This part carries the lamp and the circuit board of an optical encoder on the back of a motor. Datum: the motor's rear face; heights count away from it, angles from X, Y up.

- Motor: recess 30 mm across, 1.2 deep, centred on the shaft; M2.5 threads on a 41.4 mm circle at 210 and 330 degrees.
- Board: underside at 10.4, thread-forming 2.2 mm screws on the same circle at 30, 150 and 270 degrees.
- Glass disc, 34 across, turning at 6,000 rpm with its underside at 7.9. Its hub, 12 across, starts at 2.4.
- Lamp: rim 5.4 across, 4.4 high, 14.2 above the axis. It shines away from the motor. Two leads, 2.54 apart, pass the disc's rim 20.2 above the axis.

The read head sits 0.3 mm off the disc, so board height must stay put when the motor heats by 60 K. The cover leaves a 48.8 mm circle. Quantity: 30,000 a year.

Board height decides the read gap, so the material must not creep or grow much when hot. PPS with 40 per cent glass does neither: at about 30e-6 per K, 10.4 mm grows by 0.02 mm over 60 K. Moulding gives plate, posts and lamp seat in one piece, so their positions come from one tool.

The plate is 2 mm thick and 48.2 mm across. A 1 mm rim under it drops into the recess and centres it with 0.08 mm of play all round. Three posts, 5 mm at the foot, rise to 10.4 mm and clear the disc's edge by 1.3 mm. Their 1.9 mm holes take the thread-forming screws.

The lamp sits in a well whose floor is at 3 mm. Its lens then ends at 7.4 mm, half a millimetre under the disc. The well is open on its outer side, so the leads can bend out past the disc and up to the board. A 14 mm hole lets the shaft through.

The part in build123d (millimetres):

```python
"""Encoder base.

Z = 0 is the motor's rear face. BODY_END, CODE_AT, MASK_AT and BOARD_AT count from the motor's front flange face, 87 mm before it.
"""

from math import cos, hypot, radians, sin, tan
from build123d import *

BODY_END = 87
PLASTIC_DRAFT = 1
RECESS_D = 30
BASE_D, BASE_ID, BASE_THICK, BASE_CIRCLE, BASE_POST_D = 48.2, 14, 2, 41.4, 5
BASE_SCREW_TURNS, BASE_POST_TURNS = (210, 330), (30, 150, 270)
CODE_THICK = 1
CODE_AT = 94.9
TRACK_R = 14.2
LAMP_RIM = (5.4, 0.3)
LAMP_SEAT = 1
LAMP_PITCH = 2.54
LAMP_WELL = (7.8, 2.8)
SENSOR, MASK_THICK = (4, 4, 0.9), 0.3  # the read head: a sensor under the board, and a glass mask on the sensor's face
MASK_GAP = 0.3  # keeps the disc off the mask when a thrust takes up the shaft's end play
MASK_AT = CODE_AT + CODE_THICK + MASK_GAP
BOARD_AT = MASK_AT + MASK_THICK + SENSOR[2]
THREAD = {2.5: (0.45, 2.05, 2.9), 3: (0.5, 2.5, 3.4)}


def polar(r, angle):
    return r * cos(radians(angle)), r * sin(radians(angle))


def slope(long, draft):
    return long * tan(radians(draft))


def corners(x, y):
    return [(x, y), (-x, y), (-x, -y), (x, -y)]


def outline(points, z=0):
    """A polygon through (x, y) or (x, y, corner radius), anticlockwise, at height z."""
    with BuildSketch(Plane.XY.offset(z)) as sketch:
        Polygon(*[p[:2] for p in points], align=None)
        for radius in sorted({p[2] for p in points if len(p) > 2 and p[2]}):
            spots = [p[:2] for p in points if len(p) > 2 and p[2] == radius]
            fillet([v for v in sketch.vertices() if any(hypot(v.X - x, v.Y - y) < 1e-4 for x, y in spots)], radius)
    return sketch.sketch


def oblong(long, wide, radius, z=0, at=(0, 0)):
    return outline([(at[0] + x, at[1] + y, radius) for x, y in corners(long / 2, wide / 2)], z)


def section(points):
    """The half section of a round piece, through (radius, z) or (radius, z, corner radius)."""
    return Plane.XZ * outline(points)


def drafted(sketch, high, angle=PLASTIC_DRAFT):
    """A sketch extruded, with its sides leaning in by the draft angle."""
    plane = Plane(sketch.face())
    with BuildPart() as prism:
        extrude(sketch, high)
        draft([face for face in prism.faces() if abs(face.normal_at().dot(plane.z_dir)) < 0.5], plane, angle)
    return prism.part


def pin_hole(d, deep, draft=0.5):
    """A cored hole that narrows downward from z = 0."""
    with BuildPart() as hole:
        revolve(section([(0, -deep), (d / 2 - slope(deep, draft), -deep), (d / 2, 0), (0, 0)]), Axis.Z)
    return hole.part


BASE_SCREWS = [polar(BASE_CIRCLE / 2, turn) for turn in BASE_SCREW_TURNS]
BASE_POSTS = [polar(BASE_CIRCLE / 2, turn) for turn in BASE_POST_TURNS]

high = BOARD_AT - BODY_END
with BuildPart() as base:
    revolve(section([(BASE_ID / 2, 0), (RECESS_D / 2 - 1.5, 0), (RECESS_D / 2 - 1.45, -1), (RECESS_D / 2 - 0.3, -1), (RECESS_D / 2 - 0.09, -0.7),
                     (RECESS_D / 2 - 0.08, 0), (BASE_D / 2, 0), (BASE_D / 2 - 0.05, BASE_THICK), (BASE_ID / 2 + 0.05, BASE_THICK)]), Axis.Z)
    with Locations(*[Location((x, y, BASE_THICK), (180, 0, 0)) for x, y in BASE_POSTS]):
        add(pin_hole(BASE_POST_D, high - BASE_THICK, PLASTIC_DRAFT))
    with Locations(*[(x, y, high) for x, y in BASE_POSTS]):
        add(pin_hole(1.9, 7), mode=Mode.SUBTRACT)
    with Locations(*[(x, y, BASE_THICK) for x, y in BASE_SCREWS]):
        add(pin_hole(THREAD[2.5][2], BASE_THICK), mode=Mode.SUBTRACT)
    # The lamp's well, open toward its leads
    (well_d, well_high), lead_way = LAMP_WELL, LAMP_PITCH + 1
    with Locations(Location((0, TRACK_R, BASE_THICK), (180, 0, 0))):
        add(pin_hole(well_d, well_high, PLASTIC_DRAFT))
    with Locations((0, TRACK_R, BASE_THICK + well_high)):
        add(pin_hole(LAMP_RIM[0] + 0.15, well_high - LAMP_SEAT, PLASTIC_DRAFT), mode=Mode.SUBTRACT)
    add(drafted(oblong(lead_way, well_d, 0.8, BASE_THICK, (0, TRACK_R + well_d / 2 - 1.2)), well_high, -PLASTIC_DRAFT), mode=Mode.SUBTRACT)

result = base.part
```
